The free edges of a cloth pocket flap need a binding that stops wear and gives the fingers something to find. The flap is 300 mm wide and hangs 70 mm from a straight top seam, with 25 mm radii at its two lower corners. The binding lies flat on the flap's outer face, and must not pucker at the corners or stiffen the top seam. Five a year for a wagon used outdoors.

A straight tape led round a 25 mm radius has too much length on its inner edge, and it puckers. I therefore cut the binding to shape, as one flat U of 1 mm polyurethane-coated polyester that follows the flap's two sides and its lower edge.

The band is 9 mm wide. That leaves room for a line of stitching with cloth on both sides of it. Its outer corners repeat the flap's 25 mm radius and its inner corners have 16 mm, so the width stays the same all the way round.

The U is open at the top. Only its two ends, each 9 mm wide, reach the seam; the 282 mm between them stays thin and bends easily when the flap is lifted.

Cutting a U from sheet wastes the cloth inside it, but at five a year that costs less than the time to ease a tape round the corners. The laser seals both edges, so neither needs a hem, and the binding adds only one layer. PVC-coated cloth must not take its place, because it gives off hydrogen chloride under the laser.

CAD program (build123d, mm):

```python
"""Pocket flap tape."""

from build123d import *

CLOTH = 1
TAPE = 11
GATE_POCKET = (300, 140)
GATE_POCKET_FLAP = 70


def rounded(corners):
    """A polygon through (x, y, corner radius), listed anticlockwise."""
    with BuildSketch() as outline:
        Polygon(*[corner[:2] for corner in corners], align=None)
        for x, y, radius in corners:
            if radius:
                fillet(outline.vertices().sort_by_distance((x, y, 0))[0], radius)
    return outline.sketch


def both_halves(corners):
    """The corners of a right half, followed by their mirror images."""
    return corners + [(-x, *rest) for x, *rest in reversed(corners)]


def pocket_flap_outline(inset=0):
    """Drawn down from its seam."""
    return rounded(both_halves([(GATE_POCKET[0] / 2 - inset, 0, 0), (GATE_POCKET[0] / 2 - inset, GATE_POCKET_FLAP - inset, 25 - inset)]))


outline = pocket_flap_outline() - pocket_flap_outline(TAPE - 2)
thickness = CLOTH

with BuildPart() as piece:
    extrude(outline, thickness, dir=(0, 0, 1))

result = piece.part
```
